- Closes the front of an orchard robot's sheet-metal cover and carries two headlamps; 25 a year.
- Datum: x forward from the robot's middle, y from its centreline, z up from the ground.
- The deck, 1.5 mm steel, is flat at z = 484. Its front edge runs straight across at x = 686 between y = ±208, and then back to x = 655 at y = ±270.
- From there the deck's side wings slope down, and end along lines toward x = 692, y = ±328, z = 446; their tips are cut off at x = 687. The panel must close against all these edges, watertight.
- Headlamps look straight ahead at y = ±170, z = 408. Each snaps into a 40 mm hole in 1.5 mm sheet, has a 52 mm face, and needs 42 mm behind it with its lead.
- The frame's front plate stands at x = 650.
- Rain, branches and knocks.

The deck's edge turns two corners, so a flat front can't meet it. I fold the panel from one 1.5 mm DC01 sheet with four faces: a slope across the middle, a facet at each end of it, and an upright front. That takes three bends.

The slope falls 38 mm over 37 mm forward, down to the level where the wings end. The two facets fill the corners between slope and wings. Their edges are trimmed so that panel and deck meet corner to corner, ready for a TIG seam along the outside. The sheet matches the deck in thickness, so both melt evenly.

The upright front stands at x = 723 and leaves over 70 mm to the frame for lamps and leads. It runs from z = 446 to 371 and narrows from 532 to 416 mm. At the lamps' lower edge it is still about 430 mm wide, against 392 over both lamps. Being upright, it lets two plain 40 mm holes aim the beams.

The model, in FreeCAD:

```python
"""Nose panel."""

import math
import FreeCAD as App
import Part
from FreeCAD import Vector

COVER_T, DECK_Z, CREASE_Z, DECK_HALF, CREASE_HALF = 1.5, 484, 446, 270, 328
DECK_REAR, TAIL_X, TAIL_LOW = -674, -703, 371
DECK_CORNER, DECK_NOSE, NOSE_HALF, NOSE_RUN = 655, 686, 208, 37
LAMP_Z = 408
LAMP_HOLE = 40
HEADLAMP_Y = 170
SIDES = (-1, 1)


def tan(degrees):
    return math.tan(math.radians(degrees))


def mirrored(points):
    """An outline that is symmetric about x = 0, from its right half."""
    return [*points, *((-x, *rest) for x, *rest in reversed(points))]


def polygon_face(points):
    return Part.Face(Part.makePolygon([*points, points[0]]))


def normal_of(panel):
    return sum((a.cross(b) for a, b in zip(panel, [*panel[1:], panel[0]])), Vector()).normalize()


def trimmed(panel, at, inward):
    """What is left of a panel on the inward side of a line."""
    kept = []
    for a, b in zip(panel, [*panel[1:], panel[0]]):
        da, db = (a - at).dot(inward), (b - at).dot(inward)
        if da > 0:
            kept.append(a)
        if (da > 0) != (db > 0):
            kept.append(a + (b - a) * (da / (da - db)))
    return kept


def folded(t, facing, panels, seams=()):
    """Sheet metal, bent along the edges that its panels share. A panel is a ring of corners on the face that shows, and the
    first one looks toward facing. Seams are the panels of a neighbour that is welded on, corner to corner."""
    radius = t
    rings = [[Vector(*p) for p in panel] for panel in (*panels, *seams)]
    sides = lambda ring: list(zip(ring, [*ring[1:], ring[0]]))
    if normal_of(rings[0]).dot(Vector(*facing)) < 0:
        rings[0].reverse()
    edges = []
    for k, ring in enumerate(rings):
        for i in range(min(k, len(panels))):
            for a, b in sides(rings[i]):
                if (a, b) in sides(ring):
                    ring.reverse()
                if (b, a) in sides(ring):
                    edges.append((i, k, a, (b - a).normalize()))
    normals, bends = [normal_of(ring) for ring in rings], []
    for i, k, a, along in edges:
        angle, inward = math.degrees(normals[i].getAngle(normals[k])), normals[i].cross(along)
        outside = normals[k].dot(inward) < 0
        setback = (radius + t * outside) * tan(angle / 2) if k < len(panels) else t * tan(angle / 2) + 0.05
        starts = [(i, inward), (k, along.cross(normals[k]))]
        for n, way in starts:
            rings[n] = trimmed(rings[n], a + way * setback, way)
        if k < len(panels):
            bends.append((starts, a, along, setback, angle, outside))
    solids = []
    for starts, a, along, setback, angle, outside in bends:
        spans = [[(p - a).dot(along) for p in rings[n] if abs((p - a).dot(way) - setback) < 1e-6] for n, way in starts]
        ends = [[a + way * setback + along * s for s in (max(map(min, spans)), min(map(max, spans)))] for _, way in starts]
        for (n, _), corners in zip(starts, ends):
            rings[n] = [next((corner for corner in corners if (corner - p).Length < 0.3), p) for p in rings[n]]
        normal = normals[starts[0][0]]
        edge = polygon_face([*ends[0], *(p - normal * t for p in reversed(ends[0]))])
        centre = ends[0][0] - normal * (radius + t if outside else -radius)
        solids.append(edge.revolve(centre, along if outside else along * -1, angle))
    solids += [polygon_face(ring).extrude(normal * -t) for ring, normal in zip(rings, normals[:len(panels)])]
    return solids[0].fuse(solids[1:]).removeSplitter()


CREASE_CORNER, NOSE_X, NOSE_LOW_HALF = DECK_CORNER + NOSE_RUN, DECK_NOSE + NOSE_RUN, NOSE_HALF + CREASE_HALF - DECK_HALF
DECK_PANELS = [
    [(x, y, DECK_Z) for y, x in mirrored([(DECK_HALF, DECK_REAR), (DECK_HALF, DECK_CORNER), (NOSE_HALF, DECK_NOSE)])],
    *([(DECK_REAR, s * DECK_HALF, DECK_Z), (DECK_CORNER, s * DECK_HALF, DECK_Z), (CREASE_CORNER, s * CREASE_HALF, CREASE_Z), (TAIL_X, s * CREASE_HALF, CREASE_Z)] for s in SIDES)]
NOSE_PANELS = [
    [(x, y, z) for y, x, z in mirrored([(NOSE_HALF, DECK_NOSE, DECK_Z), (NOSE_LOW_HALF, NOSE_X, CREASE_Z)])],
    *([(DECK_NOSE, s * NOSE_HALF, DECK_Z), (DECK_CORNER, s * DECK_HALF, DECK_Z), (CREASE_CORNER, s * CREASE_HALF, CREASE_Z), (NOSE_X, s * NOSE_LOW_HALF, CREASE_Z)] for s in SIDES),
    [(NOSE_X, y, z) for y, z in mirrored([(NOSE_LOW_HALF, CREASE_Z), (NOSE_HALF, TAIL_LOW)])]]
HEADLAMPS = [Vector(NOSE_X, s * HEADLAMP_Y, LAMP_Z) for s in SIDES]

nose = folded(COVER_T, (1, 0, 0), NOSE_PANELS, seams=DECK_PANELS)
for place in HEADLAMPS:
    nose = nose.cut(Part.makeCylinder(LAMP_HOLE / 2, COVER_T, place, Vector(-1, 0, 0)))

result = nose
Part.show(result)
```
